The lower edge of a plastering machine's trowel draws the final line of the coat over a strip 1000 mm wide, and sand wears that edge away, so it has to be a separate piece that is set and changed on site. It lies under a flange that runs 28 mm back from the trowel's front face and 479 mm to either side of the middle, and which is rounded to a 4 mm radius at the front; a clamp strip below covers 6 to 26 mm behind the face. Five M5 screws, one in the middle and the others at steps of 220 mm, pass through 16 mm behind the face, and 300 machines a year each take one.

The flange's rounded bend can't draw a sharp line, so the knife supplies the edge in front of it. It has to be thin, hard and springy: 1 mm of stainless spring steel 301 resists sand and wet cement, and returns after a knock against a stone.

It is 1000 mm long, the full strip, and passes the flange by 21 mm at each end. It is 28 mm wide, so it lies flush with the trowel's face in its middle setting. Only 6 mm stands out in front of the clamp, which keeps the edge straight between screws.

The five holes are slots, 5.5 mm wide and 11 mm long across the knife, so a worn edge can be moved forward by a few millimetres before the piece is changed. The laser cuts outline and slots from flat sheet. There are no bends, and the front edge is left square, as cut. Left just as sharp, the back edge and both ends could cut the hand that sets or changes the knife, so these three are brushed to a 0.3 mm break on both faces. The front corners are cut off at 45 degrees by 1 mm, and the break ends there, short of the working edge.

The part in CadQuery (millimetres):

```python
"""Knife. x counts from the trowel's middle and y runs forward, with the trowel's front face at y = 30; the top, at z = 0, lies against the flange."""

import cadquery as cq

TROWEL_HALF = 500
TROWEL_FACE = 30
KNIFE_T, KNIFE_Y, KNIFE_SCREWS = 1, 14, [k * 220 for k in range(-2, 3)]
EDGE_BREAK = 0.3  # brushed, on the back edge and both ends


def make_knife():
    half, front = TROWEL_HALF, TROWEL_FACE
    knife = (
        cq.Workplane("XY", origin=(0, 2, -KNIFE_T))
        .box(2 * half, front - 2, KNIFE_T, centered=(True, False, False))
        .edges("|Z and <Y")
        .fillet(1)
        .edges("|Z and >Y")
        .chamfer(1)
    )
    # From the back edge the break follows the rounded corners along both ends, and stops at the bevelled front corners
    knife = knife.edges("|X and <Y").chamfer(EDGE_BREAK)
    return (
        knife.faces(">Z")
        .workplane(origin=(0, 0, 0))
        .pushPoints([(x, KNIFE_Y) for x in KNIFE_SCREWS])
        .slot2D(11, 5.5, 90)
        .cutThruAll()
    )


result = make_knife()
```
